Anyone must be able to stop a robotic mower by slapping the top of it. Two magnetic switches inside the sealed cover sense the button through the wall.

Datum: the axis of two 3 mm pivot pins. u forward, w up. The pins stand out from cover lugs whose outer faces are 42 mm to each side.

- Cover surface: w −13.
- Switches: under the cover at u −36, 43.7 mm to each side. Each must see a 6 × 3 mm magnet within 1.5 mm of the surface at rest, and lose it by a 3 mm lift when the button is pressed.
- Return spring: 6.4 mm outside, at u 41 on the middle line, 19 mm long, 6 N at rest and 1.2 N more for each mm pressed.
- A lid covers everything behind u 29 (behind u 13 near the middle). Within 48 mm of the middle line its underside is at least 12 mm above the axis, and over the switches 20 mm above it.
- Opening: ends at u 69, half-width 60 to 67 mm. On the middle line the mower's skin falls from w 18 at u 29 to w 11 at u 69; at the sides of the opening it lies about 6 mm lower.
- Work from a press anywhere on the face with under 25 N, and survive a hard blow.
- Sun and rain.
- 30,000 a year.

A press anywhere must turn the button the same way, so the whole face has to lie ahead of the pivot. Two arms, 2.4 mm thick, therefore reach back under the lid to the pins and on to the switches.

Each arm ends in a round foot that rests on the cover and holds a magnet above a 1.2 mm floor. Two ribs under the face stop on the cover after 6 mm of travel at u 60, and take a blow there. That is a swing of 5.7°, which lifts the magnets by 36 × sin 5.7° = 3.6 mm.

When the magnets have risen 3 mm, the spring has given 3.4 mm and pushes with 6 + 3.4 × 1.2 = 10 N. That asks 10 × 41/67 = 6 N at the front edge and 10 × 41/22 = 19 N at the very back of the raised hump, which gives the hand its target.

I mould it in ASA, which keeps its colour in the sun, with 2 mm walls. Side pins in the mould core the 3.2 mm pivot holes. The upper edges are rounded to 1.2 mm.

The model, in CadQuery:

```python
"""Stop button. Two arms reach back under the lid to the pivot; their tails rest on the cover and carry the magnets.
Drawn where it sits in the mower: x = u - 100, z = w + 265, and y runs to the left from the middle line."""

import math
import cadquery as cq

DRAFT, CORE_DRAFT = 1, 0.6
ROOF = [(-460, 260, 91, 248, 1), (-400, 275, 99, 262, 1), (-345, 285, 105, 270, 1), (-280, 291, 111, 274, 1),
        (-200, 293, 115, 274, 2), (-115, 286, 115, 266, 4), (-25, 269, 112, 249, 6), (55, 244, 105, 226, 7),
        (110, 222, 98, 206, 7), (165, 189, 90, 176, 7), (215, 146, 84, 136, 7)]
STOP_PLAN = [(-68.5, 65, 2.6), (-37, 59, 14), (-33, 0, 200)]
STOP_HUMP = [(-78, 27, 4), (-68, 34, 4), (-45, 34, 4)]
CONSOLE_Z = 252  # the cover's top, under the lid
STOP_AXIS = (-100, 265)
STOP_RIM_Z = 269
STOP_SPRING_X, STOP_HEEL_X, STOP_TRAVEL = -59, -40, 6
STOP_ARM_T, STOP_MAGNET, STOP_MAGNET_Z = 2.4, (-136, 43.7), CONSOLE_Z + 1.2  # a press lifts both magnets off the cover
LID_ROUND = 1.2


def slope(degrees):
    return math.tan(math.radians(degrees))


def both(half):
    """Corners of one side, joined to their mirror images, counterclockwise."""
    return [(x, -y, r) for x, y, r in half if y] + half[::-1]


def rect(x0, x1, y0, y1, r=0):
    return [(x0, y0, r), (x1, y0, r), (x1, y1, r), (x0, y1, r)]


def outline(corners, inset=0.0, z=0.0):
    """A closed convex outline through counterclockwise corners (x, y, radius), drawn inset."""
    points, bends = [cq.Vector(x, y, z) for x, y, _ in corners], []
    for k, p in enumerate(points):
        a, b = (p - points[k - 1]).normalized(), (points[(k + 1) % len(points)] - p).normalized()
        turn, inward = a.getAngle(b), (b - a).normalized()
        p, r = p + inward * (inset / math.cos(turn / 2)), corners[k][2]
        r = max(r - inset, 0.4) if r else 0
        reach = r * math.tan(turn / 2)
        bends.append((p - a * reach, p + inward * (r / math.cos(turn / 2) - r), p + b * reach, r))
    edges = []
    for k, (start, middle, end, r) in enumerate(bends):
        if r:
            edges.append(cq.Edge.makeThreePointArc(start, middle, end))
        edges.append(cq.Edge.makeLine(end, bends[(k + 1) % len(bends)][0]))
    return cq.Wire.assembleEdges(edges)


def stack(corners, *levels):
    """A solid through one outline at several levels (height, inset), whose flat sides are true planes."""
    sides = []
    for side in cq.Solid.makeLoft([outline(corners, inset, z) for z, inset in levels], True).Faces():
        if side.geomType() == "BSPLINE":
            a, b, c, d = sorted((v.Center() for v in side.Vertices()), key=lambda p: p.z)
            if (b - a).dot(d - c) > 0:
                c, d = d, c
            flat = cq.Face.makeFromWires(cq.Wire.makePolygon([a, b, c, d], close=True))
            if abs(flat.Area() - side.Area()) < 1e-3:
                side = flat
        sides.append(side)
    return cq.Workplane(obj=cq.Solid.makeSolid(cq.Shell.makeShell(sides)))


def block(corners, z0, z1, inset=0.0, draft=DRAFT):
    """A drafted prism that narrows from z0 to z1."""
    return stack(corners, (z0, inset), (z1, inset + abs(z1 - z0) * slope(draft)))


def cuboid(x0, x1, y0, y1, z0, z1):
    return cq.Workplane(origin=(x0, y0, z0)).box(x1 - x0, y1 - y0, z1 - z0, centered=False)


def post(at, z0, z1, d, draft=DRAFT):
    """A round post from its root z0 to its tip z1, where it is d across."""
    height = abs(z1 - z0)
    return cq.Workplane(obj=cq.Solid.makeCone(
        d / 2 + height * slope(draft), d / 2, height, cq.Vector(*at, z0), cq.Vector(0, 0, z1 - z0)))


def crown(depth=0.0):
    """The crown of the roof with its rise."""
    sections = []
    for k, (x, top, y1, z1, rise) in enumerate(ROOF):
        before, after = ROOF[max(k - 1, 0)], ROOF[min(k + 1, len(ROOF) - 1)]
        fall = (after[1] - before[1]) / (after[0] - before[0])
        ridge = cq.Vector(x, 0, top - depth * math.hypot(1, fall) + rise)
        z = z1 - depth * math.hypot(1, fall, 0.35) + rise
        crease, other_crease = cq.Vector(x, y1, z), cq.Vector(x, -y1, z)
        foot, other_foot = cq.Vector(x, y1, 30), cq.Vector(x, -y1, 30)
        sections.append(cq.Wire.assembleEdges([
            cq.Edge.makeThreePointArc(other_crease, ridge, crease),
            cq.Edge.makeLine(crease, foot),
            cq.Edge.makeLine(foot, other_foot),
            cq.Edge.makeLine(other_foot, other_crease),
        ]))
    return cq.Workplane(obj=cq.Solid.makeLoft(sections))


def stop_body(depth=0.0):
    ridge_x = -74
    side_view = [(-40, 250, 0), (-40, 275, 0), (ridge_x, 289, 0), (-95, 291, 0), (-95, 250, 0)]
    slab = stack(side_view, (-300, depth), (300, depth)).rotate((0, 0, 0), (1, 0, 0), 90)
    hump = block(both(STOP_HUMP), STOP_RIM_Z - 0.5 - depth, 300, depth, 5).intersect(slab)
    face = block(both(STOP_PLAN), STOP_RIM_Z - 0.5 - depth, 300, depth).intersect(crown(depth - 1.5))
    if not depth:
        # the rims of the upward faces, without the ridge across the hump
        face = face.faces().filter(lambda f: f.normalAt().z > 0.5).edges().fillet(LID_ROUND)
        hump = (
            hump.faces().filter(lambda f: f.normalAt().z > 0.5)
            .edges().filter(lambda e: abs(e.Center().x - ridge_x) > 0.1)
            .fillet(LID_ROUND)
        )
    return face.union(hump)


(tail, arm_y), root, heel, top = STOP_MAGNET, STOP_PLAN[0][0] + 1, CONSOLE_Z + STOP_TRAVEL, STOP_RIM_Z + 5
spring = (STOP_SPRING_X, 0)

room = (
    stop_body(2)
    .union(cuboid(-100, -20, -80, 80, 240, STOP_RIM_Z))
    .cut(post(spring, 292, STOP_RIM_Z, 8.6))
)
for y in (-arm_y, arm_y):
    room = room.cut(block(rect(root - 1, STOP_HEEL_X, y - 0.6, y + 0.6), heel, 285, 0, -0.6))

button = (
    stop_body()
    .union(cuboid(root - 0.5, STOP_HEEL_X + 1, -50, 50, 245, STOP_RIM_Z))
    .cut(room)
)
for y in (-arm_y, arm_y):
    arm = stack(rect(tail, root, y - STOP_ARM_T / 2, y + STOP_ARM_T / 2), (heel, 0.12), (STOP_RIM_Z, 0), (top, 0.06))
    holder = (
        cq.Workplane("XZ", origin=(tail, y, 0))
        .polyline([(0, CONSOLE_Z), (4.6, CONSOLE_Z), (4.9, STOP_RIM_Z), (4.8, top), (0, top)])
        .close()
        .revolve(360, (0, 0, 0), (0, 1, 0))
    )
    button = button.union(arm).union(holder).cut(post((tail, y), top + 1, STOP_MAGNET_Z, 6.1, CORE_DRAFT))

axle = cq.Workplane("XZ").center(*STOP_AXIS).circle(3.2 / 2).extrude(50, both=True)
spring_seat = cq.Workplane(origin=(*spring, STOP_RIM_Z - 1)).circle(6.8 / 2).extrude(3)
button = button.cut(axle).cut(spring_seat).cut(post(spring, STOP_RIM_Z, 280, 4.2, CORE_DRAFT))

result = button
```
